Pebbles and leaves must stay out of the ring gear inside a pool cleaner's wheel. Please design the fixed disc that closes the wheel's open back.

Datum: the wheel axis and the tyre's outer face, inward negative, in mm. The axle has a seat 16.4 across with two level flats 14.4 apart, from -26 to -23.2, and a 20 mm flange behind it. The wheel's hub ends at -23 and is 31 across. The gear's tooth tips lie on a radius of 71.6, and the rim starts at -21.5. A pinion 11.8 across enters the gear 67.2 from the axis, level with it. It lies behind the axis on the right wheel and ahead of it on the left, and one design must serve both. The body's side is at -30.

The disc carries only water drag and the odd knock from grit, in chlorinated water. We need 200,000 a year.

The hub and the gear pull the disc two ways. Near the axle it must stay behind the hub at -23; at its edge it should reach inside the rim, which starts at -21.5. So I dish it. The middle lies from -26 to -23.8, and the edge steps outward to lie from -21 to -18.8.

With a 70 mm radius, the edge leaves 1.6 mm to the tooth tips. That stops pebbles and leaves round the edge; fine sand can still pass in and wash out.

One notch of 6.8 mm radius clears the pinion by about 0.9 mm. A second one opposite would always be spare, and would leave an open gap about 13 mm wide, where a pebble can enter. So the edge is closed there. The same disc still serves left and right: its two flats let it go on half a turn round, which brings the one notch to the pinion on either side. Put on the wrong way round, it stops against the pinion before it reaches its seat.

The hole is 0.06 mm smaller than the axle's seat, so the guard pushes on by hand and the flats stop it turning. It is moulded in acetal, 2.2 mm thick, in a tool whose stepped parting follows the dish.

The part in OpenSCAD (millimetres):

```openscad
// Sand guard.

$fn = 360;

MODULE = 0.8;
RING_TEETH = 180;
PINION_TEETH = 12;
MESH = MODULE * (RING_TEETH - PINION_TEETH) / 2;
// the sand guard's seat
LAND_D = 16.4;
LAND_FLATS = 14.4;
LAND_Z = -26;
GUARD_R = 70;
GUARD_STEP_R = 56;
GUARD_Z = -21;
GUARD_T = 2.2;
GUARD_NOTCH_R = 6.8;
eps = 0.01;

module guard() {
    rotate_extrude()
        polygon([
            [0, LAND_Z],
            [GUARD_STEP_R, LAND_Z],
            [GUARD_STEP_R + 2, GUARD_Z],
            [GUARD_R, GUARD_Z],
            [GUARD_R, GUARD_Z + GUARD_T],
            [GUARD_STEP_R + 0.5, GUARD_Z + GUARD_T],
            [GUARD_STEP_R - 1.5, LAND_Z + GUARD_T],
            [0, LAND_Z + GUARD_T]
        ]);
}

module openings() {
    intersection() {
        circle(LAND_D / 2 - 0.03);
        square([LAND_D, LAND_FLATS - 0.06], center = true);
    }
    // one notch: the left wheel's guard goes on half a turn round
    translate([-MESH, 0])
        circle(GUARD_NOTCH_R);
}

difference() {
    guard();
    translate([0, 0, LAND_Z - eps])
        linear_extrude(10 + eps)
            openings();
}
```
